Each driven wheel of a 320 kg robot turns round a fixed axle that also carries the motor's stator. Distances run outward from the clamp block's inner face.

- Clamp: block from 0 to 27 mm, bore 20.1 mm; a cap 26 mm wide presses from below with two M8 screws.
- Brake: centred on a 20 mm diameter from 41 to 47 mm. A lip seal runs on the same diameter from 49 to 56 mm.
- Bearings 6004: at 78 to 90 and 137 to 149 mm. The outer one sits in a closed cover and can't be pressed on.
- Stator: bore 25 mm from 111 to 132 mm, with a key 8 × 7 × 18 centred at 122 mm. It is pushed on from outside. A recess on its inner side, from 100 to 111 mm, takes the leads.
- A 9 mm cable must run from the inner end to that recess.
- Loads: 1,600 N upward at 115 mm; motor torque 40 N m at peak.
- 600 a year.

Everything sits on one line, so the axle is turned from 42CrMo4, then drilled, milled and ground. The worst section is at the block's outer face, where the flat and the 11 mm cable bore both weaken the 20 mm shaft: 1,600 N × 88 mm / 620 mm³ = 227 MPa.

The flat lies 8 mm from the axis and is 26.6 mm long, so the cap stops the axle from turning and holds it endwise too. At peak torque the cap must press with 40 N m / 6 mm = 6.7 kN, which two M8 screws give.

The stator is pressed onto 25.06 mm, up to a 28 mm collar. The cable leaves the bore through a slanting 10 mm hole in that collar. Shoulders locate both bearings. The outer seat is ground to 19.98 mm, so that the covered bearing slides on.

The part in CadQuery (millimetres):

```python
"""Axle. z runs outward, with the clamp block's inner face at z = 93; +x points down, toward the cap."""

import cadquery as cq

AXLE_D, AXLE_START, AXLE_FLAT, FLAT_X = 20, 88, 8, (93.2, 119.8)
BEARING_X = (171, 230)
BEARING_W = 12
AXLE_TIP_D = AXLE_D - 0.02  # the closed cover admits no ram, so its bearing slides onto the axle
STATOR_SEAT = 25.06
STATOR_KEY, STATOR_KEY_X, KEY_FLOOR = (8, 7, 18), 215, 8.5  # DIN 6885 A
COLLAR_D, COLLAR_X = 28, (185, 204)  # the stator is pressed up to it, and the leads come out through it
AXLE_BORE = 11
LEAD_D = 10
LEAD_X = 182

AXLE_END = BEARING_X[1] + BEARING_W
LEAD_WAY = cq.Plane(origin=(-COLLAR_D / 2, 0, LEAD_X + COLLAR_D / 2), xDir=(0, 1, 0), normal=(-1, 0, 1))

r, tip, seat, start = AXLE_D / 2, AXLE_TIP_D / 2, STATOR_SEAT / 2, BEARING_X[0] + BEARING_W
axle = (
    cq.Workplane("XZ")
    .polyline([
        (0, AXLE_START), (r - 1, AXLE_START), (r, AXLE_START + 1), (r, start),
        (seat - 0.5, start), (seat, start + 0.5), (seat, COLLAR_X[0]),
        (COLLAR_D / 2, COLLAR_X[0]), (COLLAR_D / 2, COLLAR_X[1]), (seat, COLLAR_X[1]),
        (seat, BEARING_X[1] - 0.5), (seat - 0.5, BEARING_X[1]), (tip, BEARING_X[1]),
        (tip, AXLE_END - 0.8), (tip - 0.8, AXLE_END), (0, AXLE_END),
    ])
    .close()
    .revolve(360, (0, 0), (0, 1))
)

# the cap lies in it
flat = (
    cq.Workplane("XY")
    .box(20 - AXLE_FLAT, 30, FLAT_X[1] - FLAT_X[0], centered=(False, True, False))
    .translate((AXLE_FLAT, 0, FLAT_X[0]))
)
axle = axle.cut(flat)

# for the leads
bore = cq.Workplane("XY", origin=(0, 0, AXLE_START)).circle(AXLE_BORE / 2).extrude(LEAD_X + 5 - AXLE_START)
lead_hole = cq.Workplane(LEAD_WAY).workplane(offset=LEAD_D).circle(LEAD_D / 2).extrude(-19 - LEAD_D)
axle = axle.cut(bore).cut(lead_hole)

# the stator key's pocket
key = (
    cq.Workplane("YZ", origin=(KEY_FLOOR, 0, STATOR_KEY_X))
    .slot2D(STATOR_KEY[2], STATOR_KEY[0], 90)
    .extrude(6)
)
axle = axle.cut(key)

result = axle
```
